The outer end of a cart's rear axle is a plain cylindrical head. It must be carried by the guard bar outside the wheel, yet be free to slide lengthwise, because the welded wheel bay may come out up to 6 mm too narrow or too wide.

Datum: the guard bar's outer face.
- The bar is a tube 20 mm wide across the cart and 40 mm high, with 1.5 mm walls. A 28 mm hole for this part goes through both.
- Axle head: 21.94 mm diameter, 28 mm long, nominally flush with the datum.
- The hub's end face is nominally 28 mm inboard and must not press on this part.
- Load: 0.73 kN across the axle, which doesn't turn.
- The bore must line up with the axle's inner seat after welding.
- Dust and ammonia. A hundred are needed each year.

Length follows from the 6 mm of error. With the hub nominally 28 mm from the bar's outer face, the bush may reach 22 mm inwards: a bay 6 mm too narrow then just closes the gap. In a bay 6 mm too wide, 16 mm of the head is still held. The pressure there is 730 / (22 x 16) = 2.1 MPa, so a steel bore without a liner will do for an axle that doesn't turn.

The bush is 27.8 mm outside and passes through both walls of the bar. Welded to it, it bridges the thin tube, which alone would offer the head only two 1.5 mm edges.

It is turned from S235 bar, which welds readily. The program draws the bore as reamed, but it is turned to 21.7 mm, since 22 mm would leave the reamer nothing to cut. That corrects an offset of 0.15 mm at most, so a stepped bar through the inner seat holds the bush in line while the guard is welded. The bore is reamed to 22 mm after welding, in line with the inner seat, and leaves 0.06 mm of play. Bare steel would rust to the head in dust and ammonia, so the bore is kept free of paint and greased before the axle goes in. All edges are broken by 0.5 mm so the head enters easily.

CAD program (OpenSCAD, mm):

```openscad
// Axle bush. Its axis is z, which points outward; the outer end, at z = 22, lies flush with the guard bar's outer face.

$fn = 96;

HOOP_TUBE = [20, 40, 1.5];
BREAK = 0.5;  // lead-in chamfer of turned pieces
HOOP_Y = 310;
WHEEL_Y = 258;
HUB_OUT = 34;
AXLE_HEAD_D = 22;
AXLE_BUSH_D = 28;
AXLE_FLOAT = 6;
AXLE_HEAD = HOOP_Y + HOOP_TUBE[0] / 2 - WHEEL_Y - HUB_OUT;

// The section of a sleeve with all four edges broken.
module sleeve(d, bore, length) {
    a = bore / 2;
    b = d / 2;
    c = BREAK;
    polygon([
        [a + c, 0], [b - c, 0], [b, c], [b, length - c],
        [b - c, length], [a + c, length], [a, length - c], [a, c]
    ]);
}

// the bore is drawn as reamed after welding; it is turned to 21.7 before, and afterwards kept free of paint and greased
rotate_extrude()
    sleeve(d = AXLE_BUSH_D - 0.2, bore = AXLE_HEAD_D, length = AXLE_HEAD - AXLE_FLOAT);
```
